Third leg of a floor easel, one per product, 20,000 a year. Dimensions run from the axis of its top pivot, which lies across the easel.

The pivot is an 8 mm sleeve. Washers leave 25.6 mm of width for the leg. A steel web stands 18.5 mm ahead of the axis, and the leg must swing back 22 degrees without touching it.

832.27 mm down, on the left side, a tie link is held by a headed pin. The pin is 8 mm thick through the left wall. It must seat against the inside of the right wall, with only its 6 mm tail passing through.

The leg ends 1,427 mm down, in a cap for 25 mm square stock. It stands 11.5 degrees from vertical with up to 98 N on its foot, and the link pulls with about 39 N. It may weigh 1.2 kg. Dry rooms, visible.

The cap and the 25.6 mm gap call for 25 mm square tube. With a 1 mm wall in mild steel, 1,440 mm weighs 1.05 kg, inside the 1.2 kg.

The largest bending is at the link's pin. The foot load's cross component is 98 x sin 11.5° = 19.5 N, and over about 595 mm that makes 11.6 N m, or roughly 17 MPa. The holes there are in the side walls, near the neutral axis, and hardly weaken it.

The tube stands 13 mm above its pivot. Swung back 22 degrees, its front corner reaches 16.5 mm forward and clears the web by 2 mm.

The pivot hole is 8.3 mm through both walls. At the pin the left wall has 8.3 mm and the right wall only 6.2, so the pin's shoulder has a ring of wall to seat on. The tube is sawn, drilled from the side in a jig and powder coated.

The part in CadQuery (millimetres):

```python
"""Rear leg."""

from math import acos, asin, atan2, cos, hypot, sin, sqrt
import cadquery as cq

TUBE, TUBE_R = 25, 2.5
TUBE_WALL = 1
REAR_LENGTH = 1440
REAR_TOP = 13
SPREADER_AT = 750  # down the front leg from its head bolt
PIN = 8
PLAY = 0.3
PIN_HOLE = PIN + PLAY
TAIL_HOLE = 6.2
HEAD_BOLT_X = 39
REAR_BOLT_Y, REAR_BOLT_DOWN = 18, 10
LINK = 230
LINK_W = 22
REAR_LINK = 320  # sets the depth of the stance
PAST_CENTRE = 8  # the centre rivet stops this far below the outer pivots; play adds up to 2
BRACKET_W = 40
BRACKET_T = 2.5
LUG_Y = 15
BRACKET_END = 22.5  # rear edge of top and lug, on which the rear leg closes
SAG = asin(PAST_CENTRE / LINK)
STOP_Z = (LINK_W / 2 + BRACKET_W / 2 * sin(SAG)) / cos(SAG)  # underside of the bracket's top
FOLD = acos(HEAD_BOLT_X / LINK)
FOLDED_DOWN = SPREADER_AT - LINK * sin(FOLD) - REAR_BOLT_DOWN
EDGE = (FOLDED_DOWN - STOP_Z - BRACKET_T, BRACKET_END - REAR_BOLT_Y)
REAR_FOLDED = atan2(EDGE[1], EDGE[0]) + asin(TUBE / 2 / hypot(*EDGE))
LUG_FOLDED = (
    FOLDED_DOWN * cos(REAR_FOLDED) + (LUG_Y - REAR_BOLT_Y) * sin(REAR_FOLDED),
    (LUG_Y - REAR_BOLT_Y) * cos(REAR_FOLDED) - FOLDED_DOWN * sin(REAR_FOLDED),
)
REAR_RIVET_AT = round(LUG_FOLDED[0] + sqrt(REAR_LINK**2 - LUG_FOLDED[1]**2), 2)  # as low as a one-piece link needs to fold
REAR_HOLES = [(0, PIN_HOLE, PIN_HOLE), (REAR_RIVET_AT, PIN_HOLE, TAIL_HOLE)]
length = REAR_LENGTH
top = REAR_TOP
holes = REAR_HOLES

tube = (
    cq.Workplane("XY", origin=(0, 0, top))
    .rect(TUBE, TUBE)
    .extrude(-length)
    .edges("|Z")
    .fillet(TUBE_R)
    .faces("|Z")
    .shell(-TUBE_WALL)
)
for down, near, far in holes:
    across = cq.Workplane("YZ", origin=(0, 0, -down))
    tube = tube.cut(across.circle(near / 2).extrude(-TUBE))
    tube = tube.cut(across.circle(far / 2).extrude(TUBE))

result = tube
```
